- Covers the dust bin in the top of a floor robot; opened by hand every few days.
- Datum: hinge axis at the robot's middle. y forward, z up.
- Opening in the top shell: x ±110.8, y -4.7 to 85. The shell's face is at z 4.2, glossy, and the lid must match it; there is no painting.
- Two finger dishes in the shell reach under the lid's front edge: x ±(50 to 78), y 82 to 100, floor at z -2.8.
- Hinge seats: slots 4.6 wide at x ±(111 to 113.4), closed from below after the lid is in.
- Steel screw heads to hold it shut: x ±102.3, y 50.5, top at z -0.8.
- Bin's lid beneath at z 1.0; it must not rise.
- Upright walls at x ±(98.1 to 99.4), rear edge at y 3, top at z -5.8, can stop the open lid.
- It must open past upright and stay. Someone will lean on it: 10 N at its edge.
- 50,000 a year.

People handle it and lean on it, so it is PC-ABS, moulded glossy and 2.4 mm thick, with 0.3 mm of gap to the shell at its front and sides and 0.5 mm at its rear.

Trunnions 4.4 mm thick stand out 3.5 mm at each end into the slots. A quarter-round barrel along the rear edge joins them to the plate, with cheeks to stiffen the corners.

The lid opens to 94°, so its own weight keeps it there. Two tails, 20 mm long and 3 mm thick, swing down and meet the walls. A 10 N lean at 85 mm puts 850/(2 × 20) = 21 N on each tail, about 11 MPa at its root.

Shut, it is held by two 6 by 3 mm magnets in round collars, which land on the screw heads. No latch can wear out. Four low ribs underneath end 0.1 mm above the bin's lid and keep the bin down.

CAD program (build123d, mm):

```python
"""Top lid. Covers the dust bin. Here z runs down, and the hinge axis lies at y -100, z 26.2."""

from math import atan2, cos, radians, tan
from build123d import *

SIDES = (-1, 1)
CUT = Mode.SUBTRACT
THIN = 1.6
SHELL_WALL = 2.4
DRAFT = 1.0
TOP = 22
BIN_BAY_X = 98.1
BIN_Y = (-91, -20.5)
BIN_WALL = 1.8
BIN_LID_Z = 27
LID_X = 110.5
LID_FRONT = -15.3
HINGE_Y = -100
HINGE_Z = 26.2
TRUNNION_D = 4.4
TAIL_X = 85
TAIL_L = 20
TAIL_T = 3
MAGNETS = [(s * 102.3, -49.5) for s in SIDES]
MAGNET_Z = 24


def outline(corners, grow=0.0):
    """A face through corners (x, y, radius), its sides moved outward by grow."""
    points = [Vector(c[0], c[1]) for c in corners]
    radii = [c[2] if len(c) > 2 else 0 for c in corners]
    if sum(a.cross(b).Z for a, b in zip(points, points[1:] + points[:1])) < 0:
        points, radii = points[::-1], radii[::-1]
    ends = []
    for k, (p, r) in enumerate(zip(points, radii)):
        a, b = (p - points[k - 1]).normalized(), (points[(k + 1) % len(points)] - p).normalized()
        turn = atan2(a.cross(b).Z, a.dot(b))
        out = Vector(a.Y + b.Y, -a.X - b.X).normalized()
        p += out * (grow / cos(turn / 2))
        way = 1 if turn > 0 else -1
        r = max(r + way * grow, 0) if r else 0
        reach = r * abs(tan(turn / 2))
        ends.append((p - a * reach, p - out * (way * r * (1 / cos(turn / 2) - 1)), p + b * reach, r))
    edges = []
    for k, (start, middle, end, r) in enumerate(ends):
        edges.append(Edge.make_line(ends[k - 1][2], start))
        if r:
            edges.append(Edge.make_three_point_arc(start, middle, end))
    return Face(Wire(edges))


def whole(half):
    """The corners of a symmetric outline from those of its right half."""
    return half + [(-c[0], *c[1:]) for c in reversed(half)]


def rect(x0, x1, y0, y1, r=0.0, grow=0.0):
    return outline([(x0, y0, r), (x1, y0, r), (x1, y1, r), (x0, y1, r)], grow)


def oblong(size, r=0.0, grow=0.0, at=(0, 0)):
    return rect(at[0] - size[0] / 2, at[0] + size[0] / 2, at[1] - size[1] / 2, at[1] + size[1] / 2, r, grow)


def disc(d, at=(0, 0)):
    return Face(Wire.make_circle(d / 2, Plane((*at, 0))))


def prism(face, z0, z1, draft=DRAFT):
    """The face at z0, drawn to z1; it narrows on the way, or widens if the draft is negative."""
    solid = Solid.extrude(face.moved(Pos(0, 0, z0)), (0, 0, z1 - z0))
    if not draft:
        return solid
    sides = [f for f in solid.faces() if abs(f.normal_at().Z) < 0.5]
    return solid.draft(sides, Plane((0, 0, z0), z_dir=(0, 0, z1 - z0)), draft)


def post(at, d, z0, z1, draft=DRAFT):
    """A round post or hole, d across at z0."""
    plane, length = Plane((*at[:2], z0), z_dir=(0, 0, z1 - z0)), abs(z1 - z0)
    if not draft:
        return Solid.make_cylinder(d / 2, length, plane)
    return Solid.make_cone(d / 2, d / 2 - length * tan(radians(draft)), length, plane)


def along_x(face, x0, x1, draft=0):
    """A face drawn in (y, z), from x0 to x1."""
    return prism(face, x0, x1, draft).moved(Plane.YZ.location)


def both(*solids):
    return [*solids, *(s.mirror(Plane.YZ) for s in solids)]


LID_BARREL = HINGE_Z - TOP


def lid_outline(behind=0.0, grow=0.0):
    return outline(whole([(LID_X, LID_FRONT, 8), (LID_X, HINGE_Y - behind, 0)]), grow)


under = TOP + SHELL_WALL
cheek = [(HINGE_Y - 0.5, TOP + 1), (HINGE_Y - 0.5, HINGE_Z), (HINGE_Y + 5, HINGE_Z), (HINGE_Y + 22, under - 0.1),
         (HINGE_Y + 22, TOP + 1)]
tail = [(TAIL_X, HINGE_Y - 0.2), (TAIL_X, HINGE_Y - TAIL_L, 2), (LID_X - 0.2, HINGE_Y - TAIL_L, 5),
        (LID_X - 0.2, HINGE_Y - 0.2)]
with BuildPart() as lid:
    add(prism(lid_outline(0.3), under, TOP))
    with BuildSketch(Plane.YZ) as barrel:
        with Locations((HINGE_Y, HINGE_Z)):
            Circle(LID_BARREL)
            Rectangle(2 * LID_BARREL, 2 * LID_BARREL, align=Align.MAX, mode=Mode.INTERSECT)
    extrude(amount=LID_X, both=True)
    add(both(along_x(disc(TRUNNION_D, (HINGE_Y, HINGE_Z)), LID_X - 3, LID_X + 3.5),
             along_x(outline(cheek), LID_X - 3, LID_X - 0.1)))
    # two tails swing down inside, and stop the open lid on the walls beside the bin
    add(both(*[prism(outline(tail), HINGE_Z, HINGE_Z + s * TAIL_T / 2) for s in SIDES]))
    add(both(*[along_x(outline(cheek), x, x + THIN) for x in (BIN_BAY_X + 0.5, BIN_BAY_X + 5)]))
    add([post(at, 8.6, under, MAGNET_Z + 2.8) for at in MAGNETS])
    add([post(at, 6.08, MAGNET_Z, MAGNET_Z + 3, 0) for at in MAGNETS], mode=CUT)
    add([prism(oblong((1.2, 60), at=(x, sum(BIN_Y) / 2)), under, BIN_LID_Z - BIN_WALL - 0.1) for x in (-78, -35, 35, 78)])

result = lid.part
```
